In a hose reel's slip clutch, a sprocket is squeezed between two friction rings. The hub is the fixed half: it turns with the shaft and backs the first ring.

Measured from the shoulder on the shaft that it rests against:
- Shaft 20 mm, with a 6 mm key.
- The sprocket, 4 mm thick, has its middle at 12 mm. A friction ring 3 mm thick lies on each side of it, 70 mm outside and 40.4 mm inside.
- Sprocket and rings ride on a bronze bush, 35 mm bore and 8.5 mm long, which the hub carries.
- A keyed plate presses from outside with 460 N. It must keep pressing until the rings have lost 1.5 mm together.
- Slip torque 7.8 N m, half of it through this part.
- Spray mist.

Need: 60 a year.

The chain's line settles the flange: 12 mm less half the sprocket and one ring leaves 7 mm. At 70 mm across it backs the whole ring, so the lining wears evenly.

A 35 mm sleeve stands on the flange and carries the bush. It is 8.5 mm long, while the new pack of rings and sprocket measures 10 mm. The outer plate can therefore follow 1.5 mm of wear before it meets the sleeve.

The hub is turned in one piece from 304 bar, so that flange face and sleeve are square to each other. 304 does not rust against the ring when the cart stands wet. The keyway is cut through the full length. It carries 3.9 N m, or 390 N at the 10 mm radius, a light load for a 6 mm key. A small chamfer on the sleeve leads the bush on.

The model, in OpenSCAD:

```openscad
// Clutch hub.

$fn = 192;

KEY_W = 6;       // DIN 6885
KEY_HUB = 2.8;   // depth in the hub
KEY_PLAY = 0.06; // hub keyways are D10
SLIP = 0.04;     // off the sleeve, where the bush is pushed on
LEAD_IN = 0.5;
TOOTH_W = 4;
CLUTCH_BORE = 20;
CLUTCH_D = 70;
CLUTCH_SLEEVE = 35;
CLUTCH_FLANGE = 7;
LINING_T = 3;
LINING_WEAR = 1.5;

CLUTCH_L = CLUTCH_FLANGE + 2 * LINING_T + TOOTH_W - LINING_WEAR;

eps = 0.01;

module keyed_bore(bore) {
    width = KEY_W + KEY_PLAY;
    circle(d = bore);
    translate([0, -width / 2])
        square([bore / 2 + KEY_HUB, width]);
}

module hub() {
    sleeve_r = (CLUTCH_SLEEVE - SLIP) / 2;
    difference() {
        rotate_extrude()
            polygon([
                [0, 0],
                [CLUTCH_D / 2, 0],
                [CLUTCH_D / 2, CLUTCH_FLANGE],
                [sleeve_r, CLUTCH_FLANGE],
                [sleeve_r, CLUTCH_L - LEAD_IN],
                [sleeve_r - LEAD_IN, CLUTCH_L],
                [0, CLUTCH_L]
            ]);
        translate([0, 0, -eps])
            linear_extrude(CLUTCH_L + 2 * eps)
                keyed_bore(CLUTCH_BORE);
    }
}

hub();
```
